A finger switches a small quadcopter on and off through this button, which passes the press to a tactile switch with a 3.2 mm round plunger, 0.25 mm of travel and a working force of 1.6 N. Taking the top of the resting plunger as zero, the switch's body lies 1.8 mm below; the body shell above has a 10.2 mm round hole on the same axis, whose collar ends 0.6 mm up and whose outer surface lies about 3.6 mm up, falling 3 to 4° toward the tail, and a slot 1.3 mm wide in the collar points to the nose. The button must stay in when the aircraft is turned over, must not be pressed when someone squeezes the shell, and is needed 200,000 times a year.

The button has to follow a sloping surface, so it must not turn. A 1 mm wide key on its nose side runs in the collar's slot, and its face leans 3°, close to the shell's slope.

It is an ABS moulding, parted and gated on the flange, where the shell hides the mark. The 9.8 mm head leaves 0.2 mm all round in the hole.

The 12.2 mm flange is wider than the hole and keeps the button in. It sits 0.3 mm below the collar, so a slightly squeezed shell does not reach it.

Underneath, a 5 mm boss grips the plunger over about 1.1 mm with 0.05 mm of press. It still clears the switch's body by 0.25 mm at full travel. The head is hollow around the boss to keep the section thin. A ring and bar, sunk 0.3 mm, let a finger find it.

The model, in CadQuery:

```python
"""Power button. The top of the resting plunger is at (0, -9, 47); z points up and the nose to -y."""

import math
import cadquery as cq

DRAFT = 1.0
RIB_DRAFT = 0.6
BUTTON_Y = -9
BUTTON_D, BUTTON_TOP, BUTTON_LEAN = 9.8, 50.6, 3
BUTTON_GAP = 0.3
COLLAR_Z = 47.6
BOARD_T = 1.0
FLIGHT_Z = 41
SWITCH_H = 5
PLUNGER_D = 3.2
CAP_DEPTH, CAP_PRESS = 1.3, 0.05  # the button is pressed on the plunger


def lean(height, angle=DRAFT):
    return abs(height) * math.tan(math.radians(angle))


neck = COLLAR_Z - BUTTON_GAP
face = cq.Plane(
    origin=(0, BUTTON_Y, BUTTON_TOP),
    xDir=(1, 0, 0),
    normal=(0, math.sin(math.radians(BUTTON_LEAN)), math.cos(math.radians(BUTTON_LEAN))),
)

# the socket that grips the plunger
seat = FLIGHT_Z + BOARD_T + SWITCH_H
tip = seat - CAP_DEPTH
ceiling = BUTTON_TOP - 1.5
grip_r = (PLUNGER_D - CAP_PRESS) / 2
mouth_r = (PLUNGER_D + 0.3) / 2
relief_r = (PLUNGER_D - 1) / 2
boss_r = (PLUNGER_D + 1.8) / 2

# half section, from the bore outward and up to the top
cavity_r = (BUTTON_D - 2.2) / 2
collar_r = (BUTTON_D + 2.4) / 2
profile = [
    (0, ceiling),
    (relief_r - lean(ceiling - seat), ceiling),
    (relief_r, seat),
    (grip_r, seat),
    (grip_r, tip + mouth_r - grip_r),
    (mouth_r, tip),
    (boss_r, tip),
    (boss_r + lean(ceiling - tip, RIB_DRAFT), ceiling),
    (cavity_r - lean(ceiling - neck + 1), ceiling),
    (cavity_r, neck - 1),
    (collar_r, neck - 1),
    (collar_r, neck),
    (BUTTON_D / 2, neck),
    (BUTTON_D / 2 - lean(BUTTON_TOP + 1 - neck), BUTTON_TOP + 1),
    (0, BUTTON_TOP + 1),
]
button = (
    cq.Workplane("XZ", origin=(0, BUTTON_Y, 0))
    .polyline(profile)
    .close()
    .revolve(360, (0, 0), (0, 1))
)
button = button.cut(cq.Workplane(face).rect(20, 20).extrude(5))

button_key = cq.Workplane(
    "XY", origin=(-0.5, BUTTON_Y - BUTTON_D / 2 - 1.2, COLLAR_Z - 0.8)
).box(1, BUTTON_D / 2 + 1.2 - 4, 1.5, centered=False)
button = button.union(button_key)

# the sunk ring and bar that a finger finds it by
ring = (
    cq.Workplane(face)
    .circle(3.1)
    .circle(2.5)
    .extrude(-0.3)
    .cut(cq.Workplane(face).center(0, -3).rect(2.8, 3).extrude(-0.3))
)
bar = cq.Workplane(face).center(0, -1.8).rect(0.6, 3.6).extrude(-0.3)

result = button.cut(ring).cut(bar)
```
